A child pulls this lever to push a piston rod in a toy's water hydraulics. Three are used side by side, and one shape must serve all.

- Pivot: a fixed axle, 9.4 mm in diameter and 11.4 long, with two dry rubber rings 2 mm each side of its middle that stand out to 10.2. They should brake the lever, so that it stays where it is left.
- Rod: carries a rack, module 1.25, 20°, 11 wide, its reference line 9.75 below the pivot axis. Strokes are 17.0, 15.0 and 10.0, plus 0.6 reserve. The starting mesh of the shortest differs by two teeth and is set by eye.
- Side walls stand 12 apart.
- Grip: a separate crossbar with two fingers 2.2 thick, 1.0 to 3.3 from the middle and 3.9 long. Outside them two hooks, 4.4 from the middle, catch inward 6.1 below its seat.
- Before the brake takes its share, the rod must get at least 3.2 times the hand's force. Worst pull: 25 N.
- 150,000 a year.

The rack's module and distance suit a pinion of 15 teeth, pitch radius 9.4 mm, shifted outward by 0.3 of the module. Without a shift, 15 teeth would be undercut at the root. Nine teeth are enough for 108° of swing, reserve included, and both starting meshes. Two dimples on each side mark them.

The crossbar sits 33.3 mm from the pivot, so the gain is 3.5, and 25 N becomes 89 N on the teeth, less what the brake takes. Under them 3.4 mm of rim remains round the bore. The bore is 9.6 mm and squeezes each ring by 0.3; its ends flare to lead the rings in.

I mould it in ABS, parted through the middle. The arm is an I-section with a 1.8 mm web and 1.3 mm edges, so it has no thick lump that sinks as it cools. The ring under the teeth is one: its 3.4 mm are nearly twice the web. The gate belongs there, with pressure held until it sets, or the bore sinks and squeezes the rings unevenly. At the end, slots take the crossbar's fingers and a ledge gives its hooks a hold. The width of 11.4 mm leaves 0.3 to each wall.

CAD program (CadQuery, mm):

```python
"""Lever. The arm along +y; the pinion sector, lies opposite."""

import math
import cadquery as cq

DRAFT = 0.6
ROUND_DRAFT = 1.5
PLAY = 0.2  # across every pivot and loose seat
LEVER_BACK = 87
AXLE_BORE = 9.6
MODULE = 1.25
TEETH = 15
SHIFT = 0.3
SECTOR_TEETH = 9
GEAR_W = 11
MESHED_AHEAD = {"boom": 2, "stick": 2, "grab": 0}  # teeth
PITCH_R = MODULE * TEETH / 2
TIP_R, ROOT_R = PITCH_R + (SHIFT + 1) * MODULE, PITCH_R + (SHIFT - 1.25) * MODULE
LEVER_W, LEVER_KNEE, LEVER_KINK, LEVER_NECK = 11.4, 24, 38, 8
HANDLE_D = 5.4
LEVER_WEB = 1.8
FINGER = 2.2
LEDGE_AT = 4.6
LEDGE_T = 1.3
LEDGE_H = 4.3


def polar(length, angle, start=(0, 0)):
    return start[0] + length * math.cos(math.radians(angle)), start[1] + length * math.sin(math.radians(angle))


def inset(wire, by):
    return wire.offset2D(-by, "intersection")[0]


def tapered(wire, z0, z1, taper=DRAFT):
    """An outline drawn at z = 0, extruded from z0 to z1, narrowing on the way."""
    narrower = inset(wire, abs(z1 - z0) * math.tan(math.radians(taper)))
    ends = [wire.moved(cq.Location((0, 0, z0))), narrower.moved(cq.Location((0, 0, z1)))]
    return cq.Workplane(obj=cq.Solid.makeLoft(ends, True))


def tooth():
    """An involute tooth along +x, shifted outward, with a round root."""
    base = PITCH_R * math.cos(math.radians(20))

    def involute(r):
        a = math.acos(min(base / r, 1))
        return math.degrees(math.tan(a) - a)

    def half(r):
        return (90 + math.degrees(2 * SHIFT * math.tan(math.radians(20)))) / TEETH + involute(PITCH_R) - involute(r)

    side = [polar(ROOT_R - 0.2, 170 / TEETH), polar(ROOT_R + 0.1, half(base) + 1.2), *(polar(r, half(r)) for r in (base, (base + TIP_R) / 2, TIP_R))]
    other = [(x, -y) for x, y in side]
    return (
        cq.Workplane("XY")
        .moveTo(*other[0])
        .threePointArc(other[1], other[2])
        .threePointArc(other[3], other[4])
        .lineTo(*side[4])
        .threePointArc(side[3], side[2])
        .threePointArc(side[1], side[0])
        .close()
        .val()
    )


half, way = LEVER_W / 2, 90 - LEVER_KINK
knee = math.tan(math.radians(LEVER_KINK / 2))


def arm(neck, w):
    end = polar(neck, way, (0, LEVER_KNEE))
    points = [(5.8, 4), (3.7, 11), (3.2, LEVER_KNEE - 3.2 * knee), polar(w, way - 90, end), polar(w, way + 90, end), (-3.2, LEVER_KNEE + 3.2 * knee), (-3.7, 11), (-5.8, 4)]
    return cq.Wire.makePolygon([cq.Vector(x, y, 0) for x, y in points], close=True)


def slot(depth):
    plane = cq.Plane(origin=(0, LEVER_KNEE, 0), xDir=(*polar(1, way), 0), normal=(0, 0, 1))
    return cq.Workplane(plane).center(LEVER_NECK + (1 - depth) / 2, 0).rect(depth + 1, FINGER + PLAY)


# the half above the parting
lever = tapered(arm(LEVER_NECK, HANDLE_D / 2), 0, half, ROUND_DRAFT)

# hollow sides; at the end, slots for the handle's fingers and a ledge for its hooks
lever = (
    lever
    .cut(tapered(inset(arm(LEVER_NECK - LEDGE_AT, 3.05), LEDGE_T), half, LEVER_WEB / 2, ROUND_DRAFT))
    .cut(slot(LEDGE_AT + LEDGE_T + 0.5).extrude(half - LEDGE_H).translate((0, 0, LEDGE_H)))
    .cut(tapered(slot(LEDGE_AT).val(), LEDGE_H, LEVER_WEB / 2))
)

lever = lever.union(cq.Workplane("XY").circle(ROOT_R).extrude(half, taper=DRAFT))
sector_tooth = tapered(tooth(), 0, GEAR_W / 2)
for k in range(SECTOR_TEETH):
    lever = lever.union(sector_tooth.rotate((0, 0, 0), (0, 0, 1), -90 - LEVER_BACK + (k - 0.5) * 360 / TEETH))

# timing marks: with the rod right in, the lever with the shortest stroke ("grab") is meshed with the first uppermost, the others with the second
marks = [polar(ROOT_R - 1.5, 90 - LEVER_BACK + n * 360 / TEETH) for n in sorted(set(MESHED_AHEAD.values()))]
lever = lever.cut(cq.Workplane("XY", origin=(0, 0, half)).pushPoints(marks).circle(0.5).extrude(-0.3))

# bore for the axle and its rings, with a lead-in
bore = [(0, 0), (AXLE_BORE / 2 - 0.02, 0), (AXLE_BORE / 2 + 0.03, half - 1.2), (AXLE_BORE / 2 + 0.5, half), (0, half)]
lever = lever.cut(cq.Workplane("XZ").polyline(bore).close().revolve(360, (0, 0, 0), (0, 1, 0)))

result = lever.mirror("XY", union=True)
```
